A 31 g battery lies on the aluminium deck of a racing quadcopter, under a stretched rubber band. Design the layer between them: it should stop the pack sliding and keep it off the screw heads.

Measure from the middle of the deck's two windows, x to the tail. The windows are 20 × 13 mm each, centred at x = ±11.5 mm, and the layer has to bridge both. The screw heads around it are 3.5 mm across and stand 1.3 mm proud, at (-4.5, ±12.5), (20.5, ±12.5), (28, 0) and (-31.5, ±10). The deck's front edge is at x = -26.5.

Upside-down landings press up to 100 N through it. It sees dust and dry grass. 200 a year.

Solid rubber grips the pack and gives little under a hard landing, so I use a plain rectangle of it, glued down. The two windows together span 43 × 13 mm. A pad of 47 × 17 mm overlaps them by 2 mm all round, and that rim and the strip between the windows are what the glue holds.

At this size it also stays clear of the screw heads: 2.25 mm at the sides and 2.75 mm at the tail. It is 2 mm thick, so the pack starts 0.7 mm above the heads. Only the rim and the strip, about 294 mm², back the pad, so 100 N makes 0.34 MPa. Soft foam of this thickness goes down to about 0.7 mm under that, 0.6 mm below the tops of the heads. A wide pack can then touch them, and a lithium pack dented by a screw can catch fire. So the pad is solid rubber sheet of 60 Shore A. With a modulus of about 3.6 MPa it gives some 0.2 mm and keeps the pack 0.5 mm above the heads; it grips as well, and weighs about 2 g.

It is cut from sheet along a programmed outline, without a die. The corners have a 1 mm radius.

The model, in CadQuery:

```python
"""Battery pad, solid rubber of 60 Shore A: foam would let the pack down onto the screw heads."""

import cadquery as cq

PAD_L = 47
PAD_W = 17
PAD_T = 2
PAD_R = 1

result = (
    cq.Workplane("XY")
    .rect(PAD_L, PAD_W)
    .extrude(PAD_T)
    .edges("|Z")
    .fillet(PAD_R)
)
```
